In an outer pole of a changeover switch, this conductor takes 250 A from a pair of turning blades to a 25 mm bar or M10 lug. Measured from the blades' axis (x rear, y up) and the pole's middle plane, the bolt is at (0, 68.5), 4 mm to one side of that plane, and a cable may pull upward with 427 N. The blades are 17 mm wide, reach 37 mm from the axis and rest 2.5 mm apart with flared edges; they must grip 3 mm of copper at 45° above level, to the front or to the rear, and stand 10 mm clear when level. The housing can hold the piece in a pocket between y = 31 and its outer face at 44.5, and a 9 mm insulating sleeve crosses at (0, 28). We need 60,000 a year for indoor, sometimes damp cabinets.

Copper 3 mm thick suits the blades, and a 25 mm pad gives 75 mm², or 3.3 A/mm². A progressive die pierces, trims and joggles it; tin protects it from damp.

Inside, it widens to a 60 mm yoke whose two lower corners are the front and rear contacts. Their edges lie at y = 18.5, which is 10 mm above the level blade's edge at 8.5. Bevels of 7° on both faces thin the edge to about 2 mm at its outer end, so the flared blades ride on.

A 9.3 mm hole clears the sleeve. Copper above and below it leaves about (14.8 + 4.9) × 3 = 59 mm² for the current.

The yoke's shoulders at y = 41.5 bear on the housing against the cable's pull. The 4 mm joggle runs from 46 to 54 mm, outside the housing and short of the bolt, with a bend radius of one thickness. There 427 N × 4 mm bends the pad to about 46 MPa.

The part in CadQuery (millimetres):

```python
"""Outer common terminal."""

from math import atan2, cos, radians, sin, tan
import cadquery as cq

BAR_W, BAR_T, BAR_HOLE, BAR_END, BAR_BEND = 25, 3, 11, 12.5, 3
TIP = 81
BAR_PITCH = 44
JOGGLE_FROM = 46
JOGGLE_TO = 54
KNIFE_GAP = 18.5
KNIFE_OUT = 30
BEVEL, BEVEL_FROM, BEVEL_SKEW, BEVEL_W, BEVEL_L = 7, 13, 13, 4.5, 18.5  # the lead-in on both faces of each knife
KEY_OUT = 41.5
POCKET_PLAY = 0.15
BODY = 89
PITCH = 40
SLEEVE = 9
STUDS = [(0, 28), (0, -36)]
JOGGLE = BAR_PITCH - PITCH


def polar(r, angle):
    return r * cos(radians(angle)), r * sin(radians(angle))


def both_sides(right):
    """Corners (x, y, radius) of an outline, from its right half."""
    return right + [(-x, y, r) for x, y, r in reversed(right)]


def outline(corners, holes=()):
    """A tall block from corners (x, y, radius) and holes (x, y, diameter)."""
    block = cq.Workplane("XY").polyline([c[:2] for c in corners]).close().extrude(BODY, both=True)
    for x, y, r in corners:
        if r:
            block = block.edges(cq.selectors.NearestToPointSelector((x, y, 0))).fillet(r)
    for x, y, d in holes:
        block = block.cut(cq.Workplane("XY").center(x, y).circle(d / 2).extrude(BODY, both=True))
    return block


def joggled(t, r):
    """Sheet that steps up by the joggle, with inside radius r at both bends."""
    h = t / 2
    m = h * tan(atan2(JOGGLE, JOGGLE_TO - JOGGLE_FROM) / 2)  # shift of the corners at a bend
    inner = [(JOGGLE_FROM - m, h), (JOGGLE_TO + m, JOGGLE - h)]
    outer = [(JOGGLE_FROM + m, -h), (JOGGLE_TO - m, JOGGLE + h)]
    sheet = (
        cq.Workplane("YZ")
        .polyline([
            (KNIFE_GAP, -h), outer[0], inner[1], (TIP, JOGGLE - h),
            (TIP, JOGGLE + h), outer[1], inner[0], (KNIFE_GAP, h),
        ])
        .close()
        .extrude(BODY, both=True)
    )
    for bends, radius in [(inner, r), (outer, r + t)]:
        for y, z in bends:
            sheet = sheet.edges(cq.selectors.NearestToPointSelector((0, y, z))).fillet(radius)
    return sheet


COMMON = both_sides([(BAR_W / 2, TIP, 1), (BAR_W / 2, KEY_OUT, 2.5), (KNIFE_OUT, KEY_OUT, 3), (KNIFE_OUT, KNIFE_GAP, 2)])
COMMON_HOLES = [(0, TIP - BAR_END, BAR_HOLE), (*STUDS[0], SLEEVE + 2 * POCKET_PLAY)]
COMMON_KNIVES = [(1, 1), (-1, 1)]
BEVEL_EDGE = BAR_T / 2 - BEVEL_W * tan(radians(BEVEL))


def bevel_axes(sx, sy):
    """For the knife in one quadrant: where its bevels run out, the way along their creases, and the way down their slope."""
    c, s = polar(1, BEVEL_SKEW)
    return (sx * BEVEL_FROM, sy * KNIFE_GAP, 0), (sx * c, sy * s, 0), (sx * s, -sy * c, 0)


result = joggled(BAR_T, BAR_BEND).intersect(outline(COMMON, COMMON_HOLES))

for start, along, down in [bevel_axes(*k) for k in COMMON_KNIVES]:
    bevels = (
        cq.Workplane(cq.Plane(origin=start, xDir=down, normal=along))
        .polyline([(0, BAR_T / 2), (BEVEL_W, BEVEL_EDGE), (BEVEL_W, BAR_T)])
        .close()
        .extrude(BEVEL_L)
        .mirror("XY", union=True)
    )
    result = result.cut(bevels)
```
